- 300,000 a year are needed of this wheel, which takes the motor's drive in a micro servo and passes it to the pinion that carries it.
- Datum: lower end of that carrying pinion, z up, mm.
- Carrying pinion: seven teeth of module 0.3, turned down to 2.21 across up to z 0.95, where full teeth 2.93 across form a shoulder. Its roots are 1.68 across and its teeth 0.57 thick. The lowest 0.15 must stay free as a thrust face.
- Motor pinion: seven teeth, module 0.3, 20°, shift +0.55, axis 5.25 away; ratio 4:1.
- Room: deck at z -0.25, with thrust bosses up to z -0.05 on this axis (2.3 across) and on the hub's (4.6 across), another wheel at z 1.3, a 1.98 hub on an axis 5.7 away.
- Load: 5.2 mN m at stall, up to 6,500 rpm, both directions, greased.

Four times seven gives 28 teeth. The motor pinion is shifted outward by 0.55 module, so the wheel is shifted inward by the same amount and the centres stay at 5.25 mm. Its tips measure 8.67 mm and pass the neighbouring hub with 0.37 mm of air.

At stall the teeth carry 5.2 mN m / 4.2 mm = 1.2 N. Brass with a 0.8 mm face is enough, and it fills exactly the seat between the free end and the shoulder.

A plain press on such a short, toothed seat would have little to grip. The bore is therefore broached with seven keyways, 0.55 mm wide, which take the pinion's teeth 0.02 mm tight on their flanks and carry torque both ways. Between them the bore is 1.8 mm, clear of the pinion's roots. A chamfer on the upper face leads the wheel on as it is pressed up to the shoulder. It is turned from bar, broached, then hobbed.

The part in CadQuery (millimetres):

```python
"""Wheel 1. Here z counts up from its lower face, which lies at z 0.15 from the brief's datum."""

from math import acos, asin, cos, degrees, pi, radians, sin, sqrt, tan
import cadquery as cq

MODULE, PRESSURE_ANGLE = 0.3, 20
SHIFT = 0.55  # wheels shifted in
BACKLASH = 0.02  # off each gear's teeth, so that they run free on moulded centres
WHEEL_ROOT_R = 0.2  # fillets at the teeth's roots
FAST_PINION = 7  # teeth: motor pinion and carrying pinion
WHEEL_1 = 28
FACE_1 = 0.8
FAST_SEAT = 2.2
KEYWAY_W, KEYWAY_DEPTH = 0.55, 0.2  # a keyway for each turned-down tooth of the carrying pinion, 0.02 tight on its flanks
EDGE_BREAK = 0.1


def polar(radius, angle):
    return radius * cos(radians(angle)), radius * sin(radians(angle))


def gear_outline(teeth):
    """Involute spur gear with a tooth on +x."""
    shift, angle = -SHIFT, radians(PRESSURE_ANGLE)
    pitch_r = MODULE * teeth / 2
    tip_r = MODULE * (teeth + 2 + 2 * shift) / 2
    base_r, root_r = pitch_r * cos(angle), pitch_r - MODULE * (1.25 - shift)
    thickness = MODULE * (pi / 2 + 2 * shift * tan(angle)) - BACKLASH

    def half_angle(r):
        roll = acos(min(1, base_r / r))
        return degrees(thickness / (2 * pitch_r) + tan(angle) - angle - tan(roll) + roll)

    radii = [base_r + (tip_r - base_r) * (k / 4) ** 1.5 for k in range(5)]
    base_half = half_angle(base_r)

    # where the root fillets meet the radial flanks and the root circle
    fillet_centre_r = root_r + WHEEL_ROOT_R
    flank_r = sqrt(fillet_centre_r**2 - WHEEL_ROOT_R**2)
    root_half = base_half + degrees(asin(WHEEL_ROOT_R / fillet_centre_r))

    step = 360 / teeth
    outline = cq.Workplane("XY").moveTo(*polar(base_r, -base_half))
    for i in range(teeth):
        a = i * step
        rising = [polar(r, a - half_angle(r)) for r in radii]
        falling = [polar(r, a + half_angle(r)) for r in reversed(radii)]
        outline = (
            outline.spline(rising[1:], includeCurrent=True)
            .threePointArc(polar(tip_r, a), falling[0])
            .spline(falling[1:], includeCurrent=True)
            .lineTo(*polar(flank_r, a + base_half))
            .tangentArcPoint(polar(root_r, a + root_half), relative=False)
            .threePointArc(polar(root_r, a + step / 2), polar(root_r, a + step - root_half))
            .tangentArcPoint(polar(flank_r, a + step - base_half), relative=False)
        )
        if i < teeth - 1:
            outline = outline.lineTo(*polar(base_r, a + step - base_half))
    return outline.close()


def keyways(keys, seat, face):
    """A keyway for each tooth of the wheel's pinion."""
    return (
        cq.Workplane("XY")
        .polarArray(seat / 2, 0, 360, keys)
        .rect(3 * KEYWAY_DEPTH, KEYWAY_W)
        .extrude(face)
        .intersect(cq.Workplane("XY").circle(seat / 2).extrude(face))
    )


teeth = WHEEL_1
face = FACE_1
keys = FAST_PINION
seat = FAST_SEAT

result = (
    gear_outline(teeth)
    .extrude(face)
    .faces(">Z")
    .workplane(origin=(0, 0, face))
    .cskHole(seat - 2 * KEYWAY_DEPTH, seat + EDGE_BREAK, 90)
    .cut(keyways(keys, seat, face))
)
```
